- Takes the Type 2 plug (IEC 62196-2) in an outdoor 400 V car charger; 20,000 a year.
- Datum: centre contact; Y up, Z = 0 at the housing's skin, positive outward.
- Plug: well 51.8 across, flat at Y 18.9, depth 35.5.
- Seven contacts enter from behind at the standard's positions: five sleeves of 7.5, two of 4.5. Shoulders 1 mm proud lie from Z -36.2 to -32.2, each with an O-ring of 1.5 cord.
- Housing wall: inner face at Z -4.5, opening 80 across with a bay 27 wide up to Y 53 for the release button's sleeve, 3 mm foam gasket behind it.
- Outer bezel: screws at X ±31, Y ±37.
- Lock bolt: nose 4 wide, Z -24 to -17, sliding vertically into the top of the well. A foam wiper, glued on top of the well, closes the gap round it.
- Release button: 23 × 10 at Y 46, with a 5 mm stem. A wedge on the stem lifts the bolt.
- Key lock: 16 mm barrel, 14 over flats, at Y 78.
- Screwed on from behind: contact retainer at Z -38.2, three 3.5 mm screws at a radius of 31.5; lock cover at Z -27, two 3.5 mm screws at X ±20, Y 51; two microswitches at Z -19.5, one for the key and one for the bolt, each with two 2.2 mm screws 9.5 apart.
- Plug push 100 N; pull 500 N through the bolt. -30 to 50 °C.

Live contacts and a 500 N pull call for a stiff, flame-retardant insulator: glass-filled PA6, injection moulded.

The well opens at 52.3 mm and narrows by 0.5° a side, so that the core draws. Its floor is closed except for the contact bores, and a tube rises round each contact to 8 mm below the rim. From behind, each bore steps down in front of the contact's shoulder. The wider part leaves the 1.5 mm O-ring about 1.2 mm, which seals it.

The bolt's window leaves 0.25 mm of play all round, so the bolt slides freely; a pulled plug presses it against the window's edge.

A 3 mm flange sits behind the housing wall. Four small pips on it meet the wall and hold the gasket at 2 mm, a squeeze of one third. The flange also carries the button's pocket and a flatted hole that keeps the lock from turning.

The model, in build123d:

```python
"""Socket body."""

from collections import namedtuple
from contextlib import contextmanager
from functools import cache
from math import cos, radians, sin
from build123d import *

DRAFT = 1
RIB_DRAFT = 0.6
BOSS_R = 3.75
PILOT = 2.9
CLEAR = 3.9
SEAT = -4.5
WELL, WELL_FLAT, WELL_R, WELL_DEPTH, TUBE_END = 51.8, 18.9, 4, 35.5, -8  # IEC 62196-2 type 2 female: CP, L1 and L2 on the left, looking in
EARTH = {"PE": (0, 0)}
POWER = {"L1": (-16, 0), "N": (16, 0), "L2": (-8, -13.9), "L3": (8, -13.9)}
SIGNAL = {"CP": (-8, 11.2), "PP": (8, 11.2)}
Contact = namedtuple("Contact", "sleeve band relief length slit wire screw")
EARTH_CONTACT = Contact(7.5, 5.7, 6.3, 26, 17.5, 3.4, 3)
POWER_CONTACT = EARTH_CONTACT._replace(length=22.5)
SIGNAL_CONTACT = Contact(4.5, 2.85, 3.3, 14.5, 10, 1.8, 2.5)
CONTACTS = [(EARTH, 13.8, EARTH_CONTACT), (POWER, 13.8, POWER_CONTACT), (SIGNAL, 9.3, SIGNAL_CONTACT)]  # places, tube, contact
SHOULDER_T = 4
SOCKET_BACK = -38.2
CONTACT_Z = -36.2
END_PLAY = 0.3
CONTACT_CORD, RING_SEAT, FINGER_ROOM = 1.5, 1.25, 0.7  # O-ring; room a side round it and round the fingers
NOSE_R = 39.5
NOSE_Z = -2
FLANGE_Z = -6.5
FLANGE_BACK = -9.5
SOCKET_SCREWS, SOCKET_SCREW_Z = [(x, y) for x in (-31, 31) for y in (-37, 37)], -11.7
RETAINER_SCREWS = [(31.5 * cos(radians(a)), 31.5 * sin(radians(a))) for a in (15, 165, 270)]
RELEASE_Y = 46
RELEASE = (23, 10)
RELEASE_STEM = 5
STEM_GROOVE = (7.4, 1.9)
LOCK_GROOVE = (18.6, 0.8)
BOLT_W = 4
BOLT_T = 5
BOLT_NOSE = 7
BOLT_Z = -21.5
ROOF_Y = WELL_FLAT + 2.8
BOLT_PLAY = 0.25
SENSE_X, SENSE_Y = 16, 34.3  # where the bolt's arm presses its switch
LOCK_COVER_Z, LOCK_COVER_SCREWS = -27, [(-20, 51), (20, 51)]
LOCK_Y = 78
LOCK_D = 16
LOCK_FLATS = 14
CAM = (31, 21)
SWITCH_X = -22.5
SWITCH_Z = -19.5
BOLT_SWITCH = Pos(SENSE_X, SENSE_Y) * Rot(0, 0, 90) * Pos(CAM[0] / 2, -LOCK_Y)  # from the key's switch to the bolt's
SWITCH_HOLES = [(SWITCH_X - 2.5, LOCK_Y + y) for y in (-4.75, 4.75)]
SWITCH_SCREWS = SWITCH_HOLES + [tuple((BOLT_SWITCH * Pos(hole)).position)[:2] for hole in SWITCH_HOLES]
BEZEL_T = 3.2
UPRIGHT = Rot(-90, 0, 0)
CUT, KEEP, MIDDLE = Mode.SUBTRACT, Mode.INTERSECT, [(0, 0)]


@contextmanager
def pad(start, end, draft=DRAFT, mode=Mode.ADD, on=Location()):
    """A sketch at Z = start, extruded to Z = end and narrowing by its draft."""
    with BuildSketch(mode=Mode.PRIVATE) as outline:
        yield outline
    body = extrude(outline.sketch, abs(end - start), dir=(0, 0, 1), taper=draft, mode=Mode.PRIVATE)
    add(on * Pos(0, 0, start) * (body if end > start else body.mirror(Plane.XY)), mode=mode)


def span(x0, x1, y0, y1, r=0, mode=Mode.ADD):
    """A rectangle between limits, with corners of radius r."""
    with Locations(((x0 + x1) / 2, (y0 + y1) / 2)):
        return RectangleRounded(x1 - x0, y1 - y0, r, mode=mode) if r else Rectangle(x1 - x0, y1 - y0, mode=mode)


def rounds(places, d, start, end, draft=RIB_DRAFT, mode=Mode.ADD, on=Location()):
    """Round bosses."""
    with pad(start, end, draft, mode, on), Locations(*places):
        Circle(d / 2)


def holes(places, d, start, end, draft=0, on=Location()):
    rounds(places, d, start, end, draft, CUT, on)


def pilots(places, start, end, d=PILOT):
    """Cored holes for thread-forming screws."""
    holes(places, d, start, end, 0.5)


def socket_window(gap, mode=Mode.ADD):
    """Outline of the socket's nose and of the release button's sleeve."""
    Circle(NOSE_R + gap, mode=mode)
    span(-13.3 - gap, 13.3 + gap, 30, RELEASE_Y + 6.8 + gap, 2, mode)


def well(grow):
    with BuildSketch(mode=Mode.PRIVATE) as shape:
        Circle(WELL / 2 + grow)
        span(-40, 40, WELL_FLAT + grow, 40, mode=CUT)
        fillet(shape.vertices().group_by(Axis.Y)[-1], WELL_R + grow)  # kept small, to clear any plug's corners
    add(shape.sketch)


def plug_well():
    with BuildPart() as room:
        with pad(0, -WELL_DEPTH, 0.5):
            well(0.25)
    return room.part


def bolt_nose(grow, mode=Mode.ADD):
    """Section of the bolt's nose, seen from above."""
    back = BOLT_T / 2 - BOLT_Z
    span(-BOLT_W / 2 - grow, BOLT_W / 2 + grow, back - BOLT_NOSE - grow, back + grow, mode=mode)


@cache
def make_socket_body():
    floor, rib = BOLT_Z + BOLT_T / 2 + 0.2, LOCK_COVER_SCREWS[1][0]
    with BuildPart() as socket:
        with pad(FLANGE_BACK, FLANGE_Z):
            span(-45, 45, -47, 47, 6)
            span(-32, 26, 0, LOCK_Y + 17, 6)
        rounds([(x, y) for x in (-41, 41) for y in (-42, 42)], 3, FLANGE_Z, SEAT)  # they limit the gasket's squeeze
        with pad(FLANGE_Z, NOSE_Z):
            socket_window(0)
        with pad(NOSE_Z, BEZEL_T), Locations((0, RELEASE_Y)):
            RectangleRounded(RELEASE[0] + 3.3, RELEASE[1] + 3.3, 2)
        holes(MIDDLE, 2 * NOSE_R - 5, FLANGE_BACK, NOSE_Z - 2.5, DRAFT)
        with pad(NOSE_Z - 1, 0):
            well(3)
        with pad(NOSE_Z - 1, SOCKET_BACK, RIB_DRAFT):
            well(3)
        rounds(RETAINER_SCREWS, 2 * BOSS_R + 0.2, NOSE_Z - 1, SOCKET_BACK)
        pilots(RETAINER_SCREWS, SOCKET_BACK, NOSE_Z - 4)
        # ribs from the well to the key lock, and bosses for the lock cover and the two switches
        with pad(NOSE_Z - 1, SWITCH_Z, RIB_DRAFT), GridLocations(2 * rib, 0, 2, 1):
            span(-1.3, 1.3, WELL_FLAT - 2, 33)
        with pad(FLANGE_BACK + 1, SWITCH_Z, RIB_DRAFT), GridLocations(2 * rib, 0, 2, 1):
            span(-1.1, 1.1, 32, LOCK_Y + 15)
        with pad(FLANGE_BACK, floor, RIB_DRAFT):  # the wedge and the bolt slide on these
            span(-rib, rib, RELEASE_Y - RELEASE[1] / 2 - 2.7, RELEASE_Y - RELEASE[1] / 2 - 0.2)
            span(-2.6, 2.6, 0, LOCK_Y, mode=CUT)
        rounds(LOCK_COVER_SCREWS, 2 * BOSS_R, FLANGE_BACK, LOCK_COVER_Z)
        pilots(LOCK_COVER_SCREWS, LOCK_COVER_Z, FLANGE_BACK)
        for places, root in ((SWITCH_SCREWS[:2], FLANGE_BACK), (SWITCH_SCREWS[2:], NOSE_Z - 2.5)):
            rounds(places, 5.2, root, SWITCH_Z)
            pilots(places, SWITCH_Z, FLANGE_BACK - 1, 1.8)
        with pad(NOSE_Z - 1, SWITCH_Z, RIB_DRAFT), Locations(SWITCH_SCREWS[3]):
            span(-1.8, 1.8, -4, -1.2)
        add(plug_well(), mode=CUT)
        for places, tube, size in CONTACTS:
            step, stop = CONTACT_Z + SHOULDER_T + END_PLAY, CONTACT_Z + size.length + 2 * END_PLAY
            rounds(places.values(), tube + 0.2, -WELL_DEPTH, TUBE_END, 0.5)
            holes(places.values(), size.sleeve + 2 * RING_SEAT, SOCKET_BACK, step, 0.5)
            holes(places.values(), size.sleeve + 2 * CONTACT_CORD + 0.2, SOCKET_BACK, SOCKET_BACK + 1.2, 20)
            holes(places.values(), size.sleeve + 2 * FINGER_ROOM, step, stop, 0.5)
            holes(places.values(), size.relief + 0.35, TUBE_END, stop, RIB_DRAFT)
        with pad(WELL_FLAT - 1, ROOF_Y + 1, 0, CUT, UPRIGHT):
            bolt_nose(BOLT_PLAY)
        with pad(BEZEL_T, FLANGE_Z, RIB_DRAFT, CUT), Locations((0, RELEASE_Y)):
            RectangleRounded(RELEASE[0] + 0.7, RELEASE[1] + 0.7, 1.6)
            Rectangle(RELEASE[0] + 1.4, 5)  # room for the button's gate mark
        holes([(0, RELEASE_Y)], STEM_GROOVE[0], FLANGE_Z, FLANGE_Z - STEM_GROOVE[1])
        holes([(0, RELEASE_Y)], RELEASE_STEM + 0.4, FLANGE_Z, FLANGE_BACK)
        holes([(0, LOCK_Y)], LOCK_GROOVE[0], FLANGE_Z, FLANGE_Z - LOCK_GROOVE[1])
        rounds(SOCKET_SCREWS, 8, FLANGE_BACK, SOCKET_SCREW_Z)
        holes(SOCKET_SCREWS, CLEAR, SOCKET_SCREW_Z, FLANGE_Z)
        with pad(FLANGE_BACK, FLANGE_Z, 0, CUT, Pos(0, LOCK_Y)):
            double_d(0.2)
    return socket.part


def double_d(play):
    Circle((LOCK_D + play) / 2)
    Rectangle(LOCK_FLATS + play, 2 * LOCK_D, mode=KEEP)


result = make_socket_body()
```
